- Connects a servo's output disc to a wooden mast that swings 90° each way with a robot's batteries.
- Datum: the disc's front face and its axis.
- Disc: 20 mm across, four M2.5 threads on a 14 mm circle, at 45° to the mast. Its M3 centre screw, head 5.7 mm, is fitted last, from the front.
- Mast: flat wood in front of this part, M2.5 bolts at 15 mm below and 23 mm above the axis, nuts on the mast's front. A groove in its rear face, 54 mm above the axis, lets the leads' tie pass between wood and part: 16 mm across, 4 mm high, 1.5 mm deep.
- Fixed screw heads on the robot's body end 1.35 mm behind the disc's front face and lie within the sweep.
- Three battery leads run down the back and must be anchored 54 mm above the axis with a 2.5 mm cable tie.
- Torque up to 1.4 N m at stall.
- 20 a year, no special tooling.

Only 1.35 mm separates this part from the screw heads behind it, so no screw may stand out at the back. A flat plate with countersunk screws from both faces answers that. It is laser cut from 2.5 mm 5052, then drilled and countersunk.

Four screws enter from the front into the disc. Their cones centre the plate, and their heads lie flush so the mast sits flat. At stall each takes 1400 / (4 × 7) = 50 N. The two mast bolts enter from the back, also flush, and being 38 mm apart they take 37 N each. Each countersink is 1.4 mm deep, which leaves 1.1 mm of plain hole.

The outline is a 25 mm hub with arms that taper to 11 mm. The long arm runs on to 60 mm and narrows at 54 mm to a neck 5 mm wide and 5 mm long. The tie sits there and can't slide along the arm. A 6.5 mm centre hole lets the M3 head reach the disc.

The part in OpenSCAD (millimetres):

```openscad
// Mast horn. A flat arm on the servo's own disc, centred by four countersunk screws. The face that carries the mast lies on z = 0.

$fn = 96;

SHEET = 2;
HOLE_CIRCLE = 14;
WEB_CENTRE_HOLE = 6.5;
CLEAR_M25 = 2.9;
BOLT_R = HOLE_CIRCLE / 2;
GRID = BOLT_R * sqrt(0.5);
WEB_INNER = [for (u = [-1, 1], v = [-1, 1]) [u * GRID, v * GRID]];
SINK_D = 5.7;  // ISO 10642 M2.5
HORN_TIE_Z = 54;
HORN_NECK = 5;
HORN_NECK_L = 5;
HORN_TIP = 60;
MAST_BOLTS = [-15, 23];
MAST_HORN_T = 2.5;
MAST_HORN_D = 25;
MAST_HORN_END = 11;
eps = 0.01;

module rounded_rectangle(size, r) {
    offset(r = r)
        square([size[0] - 2 * r, size[1] - 2 * r], center = true);
}

// The long arm runs on past its bolt, to a neck for the leads' tie.
module mast_horn_outline() {
    difference() {
        union() {
            hull() {
                circle(d = MAST_HORN_D);
                for (y = MAST_BOLTS)
                    translate([0, y]) circle(d = MAST_HORN_END);
            }
            hull() {
                translate([-MAST_HORN_END / 2, MAST_BOLTS[1]])
                    square([MAST_HORN_END, SHEET]);
                for (side = [-1, 1])
                    translate([side * (MAST_HORN_END / 2 - SHEET), HORN_TIP - SHEET])
                        circle(r = SHEET);
            }
        }
        for (side = [-1, 1])
            translate([side * (HORN_NECK + MAST_HORN_END) / 2, HORN_TIE_Z])
                rounded_rectangle([MAST_HORN_END, HORN_NECK_L], 1);
    }
}

// Goes down from a 90 degree countersink at z = 0.
module countersunk_hole() {
    sink = (SINK_D - CLEAR_M25) / 2;
    translate([0, 0, -MAST_HORN_T - eps])
        cylinder(d = CLEAR_M25, h = MAST_HORN_T + 2 * eps);
    translate([0, 0, -sink])
        cylinder(r1 = CLEAR_M25 / 2, r2 = SINK_D / 2 + eps, h = sink + eps);
}

difference() {
    linear_extrude(MAST_HORN_T) mast_horn_outline();
    translate([0, 0, -eps])
        cylinder(d = WEB_CENTRE_HOLE, h = MAST_HORN_T + 2 * eps);
    for (p = WEB_INNER)
        translate([p[0], p[1], 0]) rotate([180, 0, 0]) countersunk_hole();
    for (y = MAST_BOLTS)
        translate([0, y, MAST_HORN_T]) countersunk_hole();
}
```
